Carrying handles are screwed to thin sheet on a cleaning robot: to the 2 mm walls of its box, and to the 2.5 mm flanges of its brush beams. The sheet needs help on the inside, where the screw heads sit.

- Each handle has two feet, 140 mm apart, with an M6 thread in each. The line between them is the datum.
- Screw heads are 10.5 mm in diameter.
- On the box, a handle is lifted with 250 N, 50 mm out from the wall and parallel to it, square to the line of the feet.
- In the beam, the flat of the flange ends at a bend 14 mm from the datum line on one side. On the other side it is free for 26 mm.
- One part for both places, 800 a year.
- Spray reaches the beams.

The lift pries at the feet: 125 N × 50 mm is 6.25 N m on each. A bare screw head would hand that to 2 mm sheet only 5 mm from the screw's axis, and dent it.

A strip behind both feet spreads the load. It is 26 mm wide, so it bears on the sheet up to 13 mm from the axis, and that is as much as the beam allows with 1 mm left to the bend. At 4 mm it is twice as thick as the box's wall, so it does the bending in the wall's stead.

One strip for two screws is quicker to fit than two plates, and can't turn as the screws are tightened. At 170 mm long it runs 15 mm past the centre of each hole. The holes are 6.6 mm.

It is laser-cut from 5052 sheet and left bare, since that alloy stands the spray.

The part in OpenSCAD (millimetres):

```openscad
// Handle backing. Spreads the handle's load over the thin wall.

$fn = 96;

clear_6 = 6.6;
handle_span = 140;
backing_l = 170;
backing_w = 26;
backing_t = 4;
corner_r = 4;
eps = 0.01;

module rounded_rectangle(l, w, r) {
    offset(r = r)
        square([l - 2 * r, w - 2 * r], center = true);
}

difference() {
    linear_extrude(height = backing_t)
        rounded_rectangle(backing_l, backing_w, corner_r);

    for (s = [1, -1])
        translate([s * handle_span / 2, 0, -eps])
            cylinder(d = clear_6, h = backing_t + 2 * eps);
}
```
